Stem packing on a small fuel valve needs a screw that squeezes it, can be tightened again as it wears, and can be locked. Datum is the top face of the valve's bonnet, which is stainless 316.

Below that face is a box 11 mm in bore, tapped M12 x 1 for its first 10.5 mm. The PTFE packing, 11 by 6 mm, has its top at −11. A 5.97 mm stem turns and slides through the middle. A lock nut 6 mm high sits on the face, on the same thread. With the valve shut, the underside of its handle is at +15.

Allow 2 mm of follow-up. Fuel at 83 bar, the worst case, pushes the packing outwards with about 550 N, at up to 180 °C. An ordinary spanner must reach it with the handle on. Three valves per unit make 1,200 a year.

The piece is turned from 14 mm hexagon bar in stainless 316, so the spanner flats come with the bar.

A plain nose, 10.7 mm in diameter and 3 long, passes the threaded part of the box and presses on the packing. Above it are 14 mm of M12 x 1: 8 mm engage in the bonnet, ample for 550 N plus the squeeze, and the lock nut takes the next 6. An undercut of 10.4 x 2 follows. It leaves 2 mm between lock nut and hexagon, which is the follow-up asked for, and the box's thread is deep enough for it.

The hexagon is 5 mm high and ends at +13, 2 mm under the handle of a shut valve. The whole is 24 mm long. The 6.2 mm bore clears the stem, so the packing alone touches it.

Bonnet and gland are the same stainless steel, which can gall, so the thread needs anti-seize paste.

The model, in OpenSCAD:

```openscad
// Gland. z points out of the valve, and the bonnet's top face, the datum, is at z = 30.

$fn = 96;

STEM_D = 6;
PACKING_D = 11;
PACKING_Z = 14;
PACKING_T = 5;
GLAND_AF = 14;
GLAND_TOP = 43;

EDGE = 0.7;
GLAND_Z = PACKING_Z + PACKING_T;
BORE_R = (STEM_D + 0.2) / 2;
NOSE_R = (PACKING_D - 0.3) / 2;
THREAD_R = 12 / 2;
NECK_R = 10.4 / 2;
CORNER_R = GLAND_AF / cos(30) / 2;
OVER = 0.3;  // the turned head stands clear of the hexagon's corners
EPS = 0.01;

module turned() {
    rotate_extrude()
        polygon([
            [BORE_R, GLAND_Z],
            [NOSE_R - EDGE, GLAND_Z],
            [NOSE_R, GLAND_Z + EDGE],
            [NOSE_R, 22],
            [THREAD_R, 22 + THREAD_R - NOSE_R],
            [THREAD_R, 36],
            [NECK_R, 36],
            [NECK_R, 38],
            [CORNER_R - EDGE, 38],
            [CORNER_R + OVER, 38 + EDGE + OVER],
            [CORNER_R + OVER, GLAND_TOP - EDGE - OVER],
            [CORNER_R - EDGE, GLAND_TOP],
            [BORE_R, GLAND_TOP],
        ]);
}

module hex_bar() {
    translate([0, 0, GLAND_Z - EPS])
        cylinder(r = CORNER_R, h = GLAND_TOP - GLAND_Z + 2 * EPS, $fn = 6);
}

intersection() {
    turned();
    hex_bar();
}
```
